- Carries the upper pivot of a tall glazed front door, on the roof of a tablet packer. One at the left corner, one at the right as its mirror image.
- Datum: the pivot axis, right-hand corner; mm.
- Pin: grooved (ISO 8740), 6 across, 20 long, a drive fit, reaching 10 below the roof's top face into the door's bush.
- Roof: flat, its front edge 15 behind the axis. M4 threads below it at 39.5 inboard, 28 back, and at 25.5 inboard, 50 back.
- The cabinet's side is 12.5 outboard; the door's face is 10 ahead. Stay within both.
- Another hinge plate starts 69 behind the axis.
- The lower pivot takes the weight. A 100 N push down on the door's edge puts about 50 N sideways on this pin.
- 300 a year.

Only half of the pin sits in this piece, and the door pulls sideways on the other half. The plate is therefore 10 mm thick, which grips the pin over more than one and a half diameters.

Its outline is laser cut from S235, 62 x 72 mm with 4 mm corners. It ends flush with the door's face and the cabinet's side, and 7 mm short of the next hinge plate. The three holes are drilled, as a laser leaves holes this small tapered and rough in 10 mm plate; the pin's is 6 H11, which suits a grooved pin.

The two screws lie 26 mm apart on a slant. The door's 50 N acts 39 mm ahead of their middle, which puts about 100 N on the more loaded screw, little for M4.

All holes go straight through and both faces are alike, so the same piece turned over fits the other corner. To take the door off, the technician undoes two screws from above.

CAD program (CadQuery, mm):

```python
"""Hinge block, right-hand corner.

x = 0 is the cabinet's middle, y = 0 the door's face with +y to the rear, z = 0 the middle of the thickness.
The pivot axis, the brief's datum, stands at x = 397.5, y = 10.
"""

import cadquery as cq

CLEAR = {2.9: 3.2, 3.5: 3.9, 4.2: 4.6, 3: 3.4, 4: 4.5, 5: 5.5, 6: 6.6, 8: 9}
HALF = 410
TUBE_H = 25
POST_X = HALF - TUBE_H / 2
PIVOT_DEEP = 10
HINGE_BLOCK = 10
HINGE_SCREWS = ((358, 38), (372, 60))

hinge = (
    cq.Workplane("XY", origin=(HALF - 62, 0, 0))
    .box(62, 72, HINGE_BLOCK, centered=(False, False, True))
    .edges("|Z")
    .fillet(4)
)
hinge = (
    hinge.faces(">Z")
    .workplane(origin=(0, 0, 0))
    .pushPoints([(POST_X, PIVOT_DEEP)])
    .hole(6)
)
hinge = (
    hinge.faces(">Z")
    .workplane(origin=(0, 0, 0))
    .pushPoints(HINGE_SCREWS)
    .hole(CLEAR[4])
)

result = hinge
```
